- Backbone of a robot hand: joins four finger units and a thumb unit to the wrist ring.
- Datum: centre of the wrist face; x toward the thumb, y toward the back of the hand, z toward the fingertips. All in mm.
- Wrist ring: top face at z 11; M2.5 screws come up at x ±10, y −8 and 1.4. Leads rise through its centre and turn back at z 17.
- Finger pivots: x −27, −9, 9, 27; z 91.3, 93.4, 94.1, 93.6; leaning −4, −2, 0, 2 degrees. Each unit seats at y −8.3 and on a ledge 10 below its pivot, with two M2 screws 13.2 below it, 6 apart.
- Thumb unit: flat face at x 11.2, z 24.3 to 38.3; M2.5 screws at (y, z) −14.7, 31.3; −11.5, 26.6; −11.5, 36; a 2 mm dowel at −14.7, 26.5. Its motor, 12 across, lies crosswise behind the frame at y −2.1, z 31.3. The unit's housing reaches behind the plate too, from y −8.3 back, as far as x 7.4 and down to z 24.3.
- Palm cover's inside: y −19 low down, −16 at the top. Its sensor window comes in to y −12.1 near z 20, from x −11.7 to 5.6.
- Fan: against x −21.5, with M1.6 screws at y −6.1, z 25 and 41.
- Main board: behind the plate, with M2 screws at (x, z) −24.5, 69.5; 25.5, 69.5; 25.5, 51; −24.5, 51.
- Covers: M2 screws pass through the plate at (x, z) −17.6, 78.6; 17.7, 80.
- Plug board: on the feet's back at y 4.6, with M2 threads at x ±9.6, z 21.
- Load: 100 N toward the back, at z 152.
- 300 a year.

The load bends the frame over its whole height, and the room in front is shallow. A plate milled from 7075 gives the strength without tooling.

The plate is 3.5 mm thick where the fingers bolt on. A field 6 mm thick runs from z 73 down into two feet. Two windows save mass and leave 13.8 mm of thick web: 100 N × (152 − 58) mm / (13.8 × 6² / 6) = 114 MPa, well below the alloy's yield. Corners and grooves will see more.

The feet are 16.4 mm deep, and a gusset blends them into the plate. Tipping about their back edge, the two front wrist screws share 100 × 141 / 12.6 = 1120 N, or 560 N each. A 13 mm arch between the feet lets the leads through.

The top edge has a land under each finger unit at that finger's lean. On the thumb's side the plate thickens into a boss for the short screw. The two other screws run crosswise through the plate, so they are long and clamp the whole joint face.

The part in build123d (millimetres):

```python
"""Palm frame."""

import math
from build123d import *

PIN = 2
CLEARANCE_HOLE = {1.6: 1.8, 2: 2.2, 2.5: 2.7}
PITCH = {1.6: 0.35, 2: 0.4, 2.5: 0.45, 3: 0.5}
FINGER_PITCH, FINGER_Y = 18, -1.5
FINGER_HEIGHTS = (91.3, 93.4, 94.1, 93.6)
FINGER_FAN = (-4, -2, 0, 2)
KNUCKLE_STEP = -10
KNUCKLE_SCREWS = ((-3, -13.2), (3, -13.2))
CUTTER_R = 2.4                          # upright inside corners of pockets
SWING_AT = (21.3, -11, 31.3)
SWING_FLANGE_H = 14
SWING_FLANGE_FROM = -10.1
SWING_SCREW = (-3.7, 0)
SWING_DOWEL = (-3.7, -4.8)
TIE_SCREWS, TIE_SCREW_L, TIE_SCREW_IN, TIE_HEAD_ROOM = ((-0.5, -4.7), (-0.5, 4.7)), 35, 3.6, 4.8
FLANGE_H = 11
FOOT_SCREWS = tuple((x, y) for x in (-10, 10) for y in (-8, 1.4))
FRAME_FRONT, FRAME_BACK, FOOT_BACK, FOOT_TOP, ARCH_W, ARCH_TOP = -11.8, -8.3, 4.6, 24.8, 13, 21.6
FOOT_GUSSET, FOOT_STEP, FRAME_FILLET = 3.5, (6, 23.8), 3.2        # under the thumb unit's motor, and lower under its housing
FRAME_BOSS_FROM, FRAME_BOSS_FRONT, SWING_SCREW_SEAT, FRAME_DOWEL_DEPTH = 6.2, -17.5, 8.3, 3.2
FRAME_RIB, FRAME_RIB_FRONT = (-21.5, 22.3, 16, 73), -14.3       # the thick field that carries the fingers' moment down into the feet
SCREW_ROOM, KEY_WAY = 9, (6.35, 1.1)    # the thumb unit's short screw is laid into a pocket, and its key comes along a round groove in that field
FRAME_BAY = (-12.3, 23.7)               # left side and top of the bay in it, for the palm cover's sensor window
FRAME_WINDOWS = ((-10, 61, 15, 18), (11, 62, 15, 16))     # x, z, width, height
FOOT_TAP = 6
FAN_HOLES = 16
FAN_AT = (-21.5, 1.9, 33)
FAN_LUG = (3, 4.2)
BOARD_SCREWS = ((-24.5, 69.5), (25.5, 69.5), (25.5, 51), (-24.5, 51))
UPPER_POSTS, LOWER_POSTS = ((-17.6, 78.6), (17.7, 80)), ((-9.6, 21), (9.6, 21))


def contour(plane, circles):
    """A face inside a belt that runs anticlockwise round circles (u, v, r); r < 0 is a hollow, no r a sharp corner."""
    circles = [(Vector(c[0], c[1]), c[2] if len(c) > 2 else 0) for c in circles]
    runs = []
    for (a, ra), (b, rb) in zip(circles, circles[1:] + circles[:1]):
        way = (b - a).normalized().rotate(Axis.Z, -math.degrees(math.asin((rb - ra) / (b - a).length)))
        out = Vector(way.Y, -way.X)
        runs.append((a + out * ra, b + out * rb, way))
    with BuildSketch(plane) as sketch:
        with BuildLine():
            for (start, end, way), (following, _, _) in zip(runs, runs[1:] + runs[:1]):
                Line(start, end)
                if (following - end).length > 1e-6:
                    TangentArc(end, following, tangent=way)
        make_face()
    return sketch.sketch


def outline(plane, corners):
    """A face inside corners (u, v), each rounded if it has a radius as its third number."""
    points = [Vector(c[0], c[1]) for c in corners]
    if sum(p.cross(q).Z for p, q in zip(points, points[1:] + points[:1])) < 0:
        return outline(plane, corners[::-1])
    circles = []
    for k, corner in enumerate(corners):
        radius = corner[2] if len(corner) > 2 else 0
        back, on = (points[k - 1] - points[k]).normalized(), (points[(k + 1) % len(points)] - points[k]).normalized()
        centre = points[k] + (back + on) * (radius / abs(back.cross(on).Z)) if radius else points[k]
        circles.append((centre.X, centre.Y, math.copysign(radius, on.cross(back).Z)))
    return contour(plane, circles)


def rectangle(plane, u0, u1, v0, v1, radius=0):
    return outline(plane, [(u0, v0, radius), (u1, v0, radius), (u1, v1, radius), (u0, v1, radius)])


def disc(plane, diameter, *places):
    with BuildSketch(plane) as sketch:
        with Locations(*(places or [(0, 0)])):
            Circle(diameter / 2)
    return sketch.sketch


def side(x=0):
    """The plane across x, with u = y and v = z."""
    return Plane.YZ.offset(x)


def front(y=0):
    """The plane across y, with u = x and v = z; it faces -y."""
    return Plane.XZ.offset(-y)


def level(z=0):
    return Plane.XY.offset(z)


FINGERS = [Pos((k - 1.5) * FINGER_PITCH, FINGER_Y, z) * Rot(0, fan, 0) for k, (z, fan) in enumerate(zip(FINGER_HEIGHTS, FINGER_FAN))]


def at(place, x=0, y=0, z=0):
    return tuple(round(v, 3) for v in (place * Pos(x, y, z)).position)


FRAME_SCREWS = tuple(at(finger, x, 0, z)[::2] for finger in FINGERS for x, z in KNUCKLE_SCREWS)
FRAME_EDGE = SWING_AT[0] + SWING_FLANGE_FROM
FRAME_SWING_SCREW, FRAME_SWING_DOWEL = ((SWING_AT[1] + y, SWING_AT[2] + z) for y, z in (SWING_SCREW, SWING_DOWEL))
FRAME_TIES, TIE_SEAT = tuple((SWING_AT[1] + y, SWING_AT[2] + z) for y, z in TIE_SCREWS), FRAME_EDGE + TIE_SCREW_IN - TIE_SCREW_L
FAN_SCREWS = tuple((FAN_AT[1] - FAN_HOLES / 2, FAN_AT[2] + way * FAN_HOLES / 2) for way in (-1, 1))

lands = [at(finger, x, 0, KNUCKLE_STEP)[::2] for finger in FINGERS[::-1] for x in (6.6, -6.6)]      # one under each knuckle
lands[0], lands[-1] = (at(FINGERS[k], x, 0, KNUCKLE_STEP)[::2] for k, x in ((3, 5.6), (0, -5.6)))
foot, low, high = ARCH_W / 2 + 7, SWING_AT[2] - SWING_FLANGE_H / 2, SWING_AT[2] + SWING_FLANGE_H / 2
(left, right, bottom, top), (bay_left, bay_top), (step_x, step_z), thick = FRAME_RIB, FRAME_BAY, FOOT_STEP, FRAME_FRONT - FRAME_RIB_FRONT
edge = [(-foot, FLANGE_H), (-ARCH_W / 2, FLANGE_H), (-ARCH_W / 2, ARCH_TOP, 3.2), (ARCH_W / 2, ARCH_TOP, 3.2), (ARCH_W / 2, FLANGE_H), (foot, FLANGE_H), (foot, 20, 2),
        (FRAME_EDGE, step_z - 0.5, 3.2), (FRAME_EDGE, high + 0.5), (9.2, 41, 3.2), (9.2, 48, 3.2), (29.5, 48, 3), *lands, (-28.5, 47.8, 3), (FAN_AT[0], 47.8, 1.3), (FAN_AT[0], 22, 3), (-foot, 15, 3.2)]
with BuildPart() as frame:
    extrude(rectangle(front(FRAME_BACK), -40, 40, 0, 90), FRAME_BACK - FRAME_FRONT, dir=(0, -1, 0))
    # the feet, joined over the arch and run out into the plate by a gusset
    extrude(outline(side(-foot), [(FRAME_FRONT, 0), (FOOT_BACK, 0), (FOOT_BACK, FOOT_TOP), (FRAME_BACK + FOOT_GUSSET, FOOT_TOP, FRAME_FILLET),
                                  (FRAME_BACK, FOOT_TOP + FOOT_GUSSET, FRAME_FILLET), (FRAME_BACK, high), (FRAME_FRONT, high)]), 2 * foot, dir=(1, 0, 0))
    extrude(outline(front(FRAME_BACK), [(step_x, step_z, CUTTER_R), (20, step_z), (20, high), (step_x, high)]), 15, dir=(0, 1, 0), mode=Mode.SUBTRACT)
    extrude(rectangle(front(FRAME_FRONT), FRAME_BOSS_FROM, 20, low, high), FRAME_FRONT - FRAME_BOSS_FRONT, dir=(0, -1, 0))
    with BuildPart():
        extrude(outline(front(FRAME_FRONT), [(left, bottom), (right, bottom), (right, top, 2), (left, top, 2)]), thick, dir=(0, -1, 0))
        extrude(outline(side(bay_left), [(FRAME_FRONT, 0), (FRAME_FRONT, bay_top, FRAME_FILLET), (FRAME_RIB_FRONT - 1, bay_top + thick + 1), (FRAME_RIB_FRONT - 1, 0)]),
                FRAME_BOSS_FROM - bay_left, dir=(1, 0, 0), mode=Mode.SUBTRACT)
    for _, z in FAN_SCREWS:
        extrude(rectangle(front(FRAME_BACK), -30, FAN_AT[0] + FAN_LUG[0], z - 2, z + 1.8), FAN_LUG[1], dir=(0, 1, 0))
    extrude(outline(front(), edge), 20, both=True, mode=Mode.INTERSECT)
    for x, z, w, h in FRAME_WINDOWS:
        extrude(rectangle(front(), x - w / 2, x + w / 2, z - h / 2, z + h / 2, 4), 20, both=True, mode=Mode.SUBTRACT)
    extrude(rectangle(front(FRAME_SWING_SCREW[0] + 2.5), SWING_SCREW_SEAT - SCREW_ROOM, SWING_SCREW_SEAT, FRAME_SWING_SCREW[1] - 2.9, FRAME_SWING_SCREW[1] + 2.9, 0.8), 8, dir=(0, -1, 0), mode=Mode.SUBTRACT)
    extrude(disc(side(SWING_SCREW_SEAT - SCREW_ROOM / 2), KEY_WAY[0], (FRAME_RIB_FRONT + KEY_WAY[1] - KEY_WAY[0] / 2, FRAME_SWING_SCREW[1])), -30, mode=Mode.SUBTRACT)
    extrude(disc(side(FRAME_EDGE), CLEARANCE_HOLE[2.5], FRAME_SWING_SCREW), SWING_SCREW_SEAT - FRAME_EDGE, mode=Mode.SUBTRACT)
    extrude(disc(side(FRAME_EDGE), CLEARANCE_HOLE[2.5], *FRAME_TIES), -TIE_SCREW_L, mode=Mode.SUBTRACT)
    extrude(disc(side(TIE_SEAT), TIE_HEAD_ROOM, *FRAME_TIES), -5, mode=Mode.SUBTRACT)
    extrude(disc(side(FRAME_EDGE), PIN, FRAME_SWING_DOWEL), -FRAME_DOWEL_DEPTH, mode=Mode.SUBTRACT)
    extrude(disc(side(FAN_AT[0]), 1.6, *FAN_SCREWS), FAN_LUG[0], mode=Mode.SUBTRACT)
    extrude(disc(front(), CLEARANCE_HOLE[2], *FRAME_SCREWS, *UPPER_POSTS, *BOARD_SCREWS), 20, mode=Mode.SUBTRACT)
    extrude(disc(front(FOOT_BACK), 2, *LOWER_POSTS), FOOT_TAP + 0.4, mode=Mode.SUBTRACT)
    extrude(disc(front(FOOT_BACK), 2 - PITCH[2], *LOWER_POSTS), FOOT_TAP + 1.4, mode=Mode.SUBTRACT)
    extrude(disc(level(FLANGE_H), 2.5, *FOOT_SCREWS), FOOT_TAP, mode=Mode.SUBTRACT)
    extrude(disc(level(FLANGE_H), 2.5 - PITCH[2.5], *FOOT_SCREWS), FOOT_TAP + 1, mode=Mode.SUBTRACT)

result = frame.part
```
